- Holds two cameras behind their windows in the lid of a delivery robot, at set angles.
- Datum: the top of the lid tray's 3 mm floor, on the robot's middle; y runs towards the windows.
- Floor: two M4 clearance holes at x = ±22, y = 237 mm. There is no floor nearer than y = 222 mm.
- Depth camera, 90 x 20 x 22 mm, 70 g: middle of its back at y = 261.0, height 20.9 mm, looking 20° down. Two M3 threads at x = ±22.5 mm.
- Colour camera, 40 x 32 x 17 mm, 35 g: middle of its back at y = 267.1, height 64.0 mm, looking 3° up. Two M3 threads at x = ±12 mm.
- Both cables leave sideways. The roof is 95 mm above the floor.
- Loads: jolts from door sills.
- 200 a year.

Both cameras' backs lie almost above each other, at angles 23° apart. One bent strip can therefore touch both: a foot on the floor, a lower face leaning out by 20°, a knee, and an upper face leaning back by 3°. The knee falls where the two faces meet, about 41 mm above the floor, so neither camera needs a wedge or spacer.

I laser cut the strip from 2 mm 5052, with its holes, and bend the knee before the foot. Two bends fix both viewing angles.

The foot starts at y = 228 mm, clear of the floor's opening. The strip is 70 mm wide, which takes in the depth camera's screws and leaves 10 mm of that camera free at each end, so its cable can leave sideways. The upper face ends about 76 mm up, below the roof.

The cameras weigh 105 g together. Even at three times gravity the foot's bend sees only a few MPa.

CAD program (build123d, mm):

```python
"""Camera bracket. Stands on the lid tray's floor and holds both cameras behind their windows.

Here z = 0 is the underside of that floor, 3 mm below the brief's datum; x and y are the brief's.
"""

import math
from build123d import *

def sin(degrees):
    return math.sin(math.radians(degrees))


def cos(degrees):
    return math.cos(math.radians(degrees))


def tan(degrees):
    return math.tan(math.radians(degrees))


CLEAR = {2: 2.4, 3: 3.4, 4: 4.5, 5: 5.5, 6: 6.6, 8: 9, 10: 10.5}
WIDTH = 500
LENGTH = 560
WALL = 3
REAR = (0, 1)
COVER_DRAFT = 3
BOND = 0.1
FLARE_H = 28
FLARE_ANGLE = 20
OVERHANG = FLARE_H * tan(FLARE_ANGLE)
FLARE_MIDDLE = 15
DEPTH_CAMERA = (90, 20, 22)
CAMERA = (40, 32, 17)
CAMERA_H = 40
BRACKET_T, BRACKET_W, BRACKET_FOOT, BRACKET_HOLES = 2, 70, 228, [(-22, 237), (22, 237)]
CAMERA_GAP, DEPTH_SCREW_X, CAMERA_SCREW_X = 1, 22.5, 12
X, Y, Z = Vector(1, 0, 0), Vector(0, 1, 0), Vector(0, 0, 1)
FLIP = Rot(180, 0, 0)


def facing(origin, normal, across=None):
    """A place whose z axis points along the normal."""
    return Plane(origin, x_dir=across or (Y if abs(normal.X) > 0.9 else X), z_dir=normal).location


def on_wall(way, grow, draft, along, height):
    """A place on the outside of a cover's wall, which stands grow outside the body's plan at height 0 and leans in by draft."""
    out, across = Vector(*way), Vector(-way[1], way[0])
    half = (WIDTH if way[0] else LENGTH) / 2 + grow
    return facing(out * (half - height * tan(draft)) + across * along + Z * height, out * cos(draft) + Z * sin(draft), across)


def on_flare(way, along):
    return on_wall(way, 0, -FLARE_ANGLE, along, FLARE_MIDDLE)


def on_cover(way, along, height):
    return on_wall(way, OVERHANG, COVER_DRAFT, along, height)


DEPTH_PLACE = on_flare(REAR, 0)
CAMERA_PLACE = on_cover(REAR, 0, CAMERA_H)


def corners(sketch, *points):
    """The sketch's vertices that lie at the points."""
    return [sketch.vertices().sort_by_distance(Vector(*point))[0] for point in points]


def folded(plane, middle, thickness, radius):
    """Section of a bent sheet, from the corners of its middle line and the inside radius of its bends."""
    points = [Vector(*point) for point in middle]
    ways = [(b - a).normalized() for a, b in zip(points, points[1:])]
    turns = list(zip([ways[0], *ways], [*ways, ways[-1]]))
    mitres = [Z.cross(a + b) * (thickness / 2 / (1 + a.dot(b))) for a, b in turns]
    left, right = ([point + mitre * s for point, mitre in zip(points, mitres)] for s in (1, -1))
    with BuildSketch(plane) as section:
        with BuildLine():
            Polyline(*right, *reversed(left), close=True)
        make_face()
        for (a, b), on_left, on_right in list(zip(turns, left, right))[1:-1]:
            inside, outside = (on_left, on_right) if a.cross(b).Z > 0 else (on_right, on_left)
            fillet(corners(section, inside), radius)
            fillet(corners(section, outside), radius + thickness)
    return section.sketch


DEPTH_BACK = DEPTH_PLACE * Pos(0, 0, -WALL - CAMERA_GAP - DEPTH_CAMERA[2])
CAMERA_BACK = Pos(0, 0, FLARE_H + BOND) * CAMERA_PLACE * Pos(0, 0, -WALL - CAMERA_GAP - CAMERA[2])
CAMERA_FIXINGS = [back * Pos(s * x, 0, -BRACKET_T) * FLIP for back, x in ((DEPTH_BACK, DEPTH_SCREW_X), (CAMERA_BACK, CAMERA_SCREW_X)) for s in (-1, 1)]

t, floor = BRACKET_T, WALL + BRACKET_T / 2
low, high = ((back * Pos(0, 0, -t / 2)).position for back in (DEPTH_BACK, CAMERA_BACK))
knee = (high.Y - low.Y + low.Z * tan(FLARE_ANGLE) + high.Z * tan(COVER_DRAFT)) / (tan(FLARE_ANGLE) + tan(COVER_DRAFT))
top = high.Z + CAMERA[1] / 2 - 4
middle = [(BRACKET_FOOT, floor), *[(low.Y + (z - low.Z) * tan(FLARE_ANGLE), z) for z in (floor, knee)], (high.Y - (top - high.Z) * tan(COVER_DRAFT), top)]
with BuildPart() as bracket:
    extrude(folded(Plane.YZ, middle, t, t), amount=BRACKET_W / 2, both=True)
    with Locations(*[(x, y, WALL) for x, y in BRACKET_HOLES]):
        Hole(CLEAR[4] / 2, 2 * t)
    with Locations(*CAMERA_FIXINGS):
        Hole(CLEAR[3] / 2, 2 * t)

result = bracket.part
```
